When our switch opens at 600 V and 600 A, the arc is driven into a stack of steel plates above each fixed jaw. Design the insulating side that holds those plates; one stands on each side of the jaw.

Datum: x = 0 on the line of the jaw's two 6.6 mm holes, z = 0 at the height of the blade pivot, which is at x = -156. The holes are at z = -12 and 8. The jaw is 6 mm thick and ends at x = 15, where its upright runs from z = -28 to its top edge at z = 16.

Six plates, each 76 long, 37.4 wide and 2 thick, lie centred on x = 0 and on the jaw's plane. Their undersides are at z = 24 to 74, every 10 mm. Each has a notch 22 mm wide, open toward the pivot, through which the blades swing. The moving blades are 14 mm wide as a pair, and their tips sweep 142 mm from the pivot.

Nearby: a screen at x = -54, copper at z = -36, a cover sheet at z = 91. The ends of the stack must stay open for hot gas. Three poles, 500 switches: 3,000 pieces a year.

Arc heat rules out a plastic that melts, so the cheek is glass-filled polyester (BMC), a thermoset. Compression moulding forms the grooves and bosses directly, with 1° draft.

The cheek is symmetrical about its upright centreline, so the same piece serves both sides of the jaw and one mould is enough.

Two bosses stand 13 mm above the 7 mm wall and land on the jaw. With the 6 mm jaw between them, the walls are 32 mm apart, which leaves 9 mm beside the blade pair. The bosses are 19 mm across and stay about 5 mm outside the sweep of the blade tips. Bolts through their 6.6 mm holes clamp both cheeks to the jaw.

Six grooves, 3 mm deep, take 2.7 mm of each plate edge and leave 0.3 mm of play. They are 2.4 mm wide and closed at 76.5 mm length, so a plate cannot slide out once the cheeks are bolted. Nothing closes the ends of the stack.

CAD program (CadQuery, mm):

```python
"""Chute cheek. Two of these clamp the jaw, and hold the arc plates in their grooves.

Drawn lying on its outer face: y here is the brief's z, and z here runs from that face toward the jaw.
"""

from math import radians, sin, tan
import cadquery as cq

COPPER = 6
CHUTE_L = 88
CHUTE_GAP = 32
CHUTE_WALL = 7
CHUTE_BOLTS = (-12, 8)
CHUTE_BOSS = CHUTE_WALL + (CHUTE_GAP - COPPER) / 2
ARC_ZS = range(24, 80, 10)
ARC_T = 2
ARC_L = 76
DRAFT = 1


def core(d, points, bottom, depth):
    """Moulded holes, which widen upward."""
    cone = cq.Solid.makeCone(d / 2, d / 2 + depth * sin(radians(DRAFT)), depth)
    return (
        cq.Workplane("XY")
        .pushPoints(points)
        .eachpoint(lambda loc: cone.moved(loc * cq.Location(cq.Vector(0, 0, bottom))))
    )


def groove(length, width, depth):
    """A groove in the wall's face, which narrows downward."""
    inset = 2 * depth * tan(radians(DRAFT))
    return (
        cq.Workplane("XY", origin=(0, 0, CHUTE_WALL))
        .rect(length, width)
        .workplane(offset=-depth)
        .rect(length - inset, width - inset)
        .loft(ruled=True)
    )


bosses = [(0, z) for z in CHUTE_BOLTS]
outline = (
    cq.Sketch()
    .polygon([
        (-30, -28), (30, -28), (CHUTE_L / 2, 10), (CHUTE_L / 2, 84),
        (-CHUTE_L / 2, 84), (-CHUTE_L / 2, 10), (-30, -28),
    ])
    .vertices()
    .fillet(5)
)
cheek = cq.Workplane("XY").placeSketch(outline).extrude(CHUTE_WALL, taper=DRAFT)
cheek = cheek.union(
    cq.Workplane("XY", origin=(0, 0, CHUTE_WALL))
    .pushPoints(bosses)
    .circle(9.5)
    .extrude(CHUTE_BOSS - CHUTE_WALL, taper=DRAFT)
)
arc_groove = groove(ARC_L + 0.5, ARC_T + 0.4, 3)
for z in ARC_ZS:
    cheek = cheek.cut(arc_groove.translate((0, z + ARC_T / 2, 0)))
cheek = cheek.cut(core(6.6, bosses, 0, CHUTE_BOSS))

result = cheek
```
